Two thin sleeves on a vacuum pump's rotor drag gas toward the outlet. This hub carries both on the shaft, and the blade discs stack on top of it. Heights are from the shaft's shoulder, 23 mm across, on which it sits.

- Shaft seat above the shoulder: 20.07 mm, steel.
- The first blade disc rests at 11 mm, within 0.02 mm, because this height sets the blade gaps.
- Inner sleeve: 58 mm bore, 61 mm outside, top end at 5 mm. Outer sleeve: 73 mm bore, 76 mm outside, top end at 10 mm. Both are wound fibre, hang downward and must run true within 0.03 mm.
- A fixed ring, 61.7 to 72.4 mm across, stands between the sleeves up to 3 mm. Gas has to cross over its top.
- A fixed wall of 76.7 mm bore surrounds the outer sleeve.
- The lower balancing weights, M3 x 4 set screws, go in here from below.
- 60,000 rpm, up to 90 °C, in vacuum. 1,500 pumps a year, one in each.

The hub is a stepped disc with one seat for each sleeve, 57.97 and 72.97 mm across and 5 mm high. That leaves 0.03 mm on the diameter for adhesive. The step at 5 mm stops the inner sleeve and also leaves 2 mm above the fixed ring, through which the gas turns. A lip 1 mm thick stops the outer sleeve. At 75 mm it stays inside the sleeve's 76 mm, so it never comes nearest to the fixed wall.

The 20 mm bore is 0.07 mm tight on the shaft, which centres the hub without keys that would upset the balance. At 200 °C it opens by 20 × 22e-6 × 180 = 0.08 mm, and a chilled shaft then slides in. I take 2618 because it keeps its strength after that heating.

Eight M3 holes on a 50 mm circle, reached inside the inner sleeve, offer a place for a weight every 45°.

All seats are turned, so they can share one axis; the holes are drilled and tapped.

The model, in build123d:

```python
"""Drag hub."""

from collections import namedtuple
from math import radians, tan
from build123d import *

EDGE, FINE_EDGE = 0.5, 0.3
PLAY = 0.03
Thread = namedtuple("Thread", "d pitch core")
M3 = Thread(3, 0.5, 2.5)
SEAT_D = 20
BALANCE_PCD = 50
BALANCE_HOLES = 8
BALANCE_TAP = 5
OUTER_SLEEVE = (73, 76)
INNER_SLEEVE = (58, 61)
DRAG_HUB_D, DRAG_HUB_H, BOND_H = 75, 11, 5


def circle(pcd, count, start=0):
    return [Pos(p.position) for p in PolarLocations(pcd / 2, count, start)]


UNDER = Rot(180, 0, 0)
BALANCE = circle(BALANCE_PCD, BALANCE_HOLES)


def section(*corners):
    """Half section of a turned piece. A corner is (diameter, z) or (diameter, z, chamfer)."""
    with BuildSketch(Plane.XZ) as half:
        Polygon(*[(d / 2, z) for d, z, *_ in corners], align=None)
        for d, z, size in (c for c in corners if len(c) == 3):
            chamfer(half.vertices().sort_by_distance((d / 2, z))[0], size)
    return half.sketch


def drilled(d, depth):
    """The room of a blind hole, down from z = 0."""
    with BuildPart() as hole:
        revolve(section((0, 0), (0, -depth - d / 2 / tan(radians(59))), (d, -depth), (d, 0)))
    return hole.part


def drill_depth(thread, depth):
    return depth + 2.5 * thread.pitch


def tapped(thread, depth, drill=None):
    """The room of a tapped hole, down from z = 0."""
    with BuildPart() as hole:
        add(drilled(thread.core, drill or drill_depth(thread, depth)))
        Cylinder(thread.d / 2, depth, align=(Align.CENTER, Align.CENTER, Align.MAX))
    return hole.part


def sink(hole, *places):
    """Takes a hole out of the piece at each place."""
    with Locations(*places):
        add(hole, mode=Mode.SUBTRACT)


inner, outer = INNER_SLEEVE[0] - PLAY, OUTER_SLEEVE[0] - PLAY
with BuildPart() as p:
    revolve(section(
        (SEAT_D, 0, EDGE), (inner, 0, FINE_EDGE), (inner, BOND_H), (outer, BOND_H, FINE_EDGE), (outer, 2 * BOND_H),
        (DRAG_HUB_D, 2 * BOND_H), (DRAG_HUB_D, DRAG_HUB_H, FINE_EDGE), (SEAT_D, DRAG_HUB_H, FINE_EDGE)))
    sink(tapped(M3, BALANCE_TAP), *[UNDER * at for at in BALANCE])  # the lower balancing plane

result = p.part
```
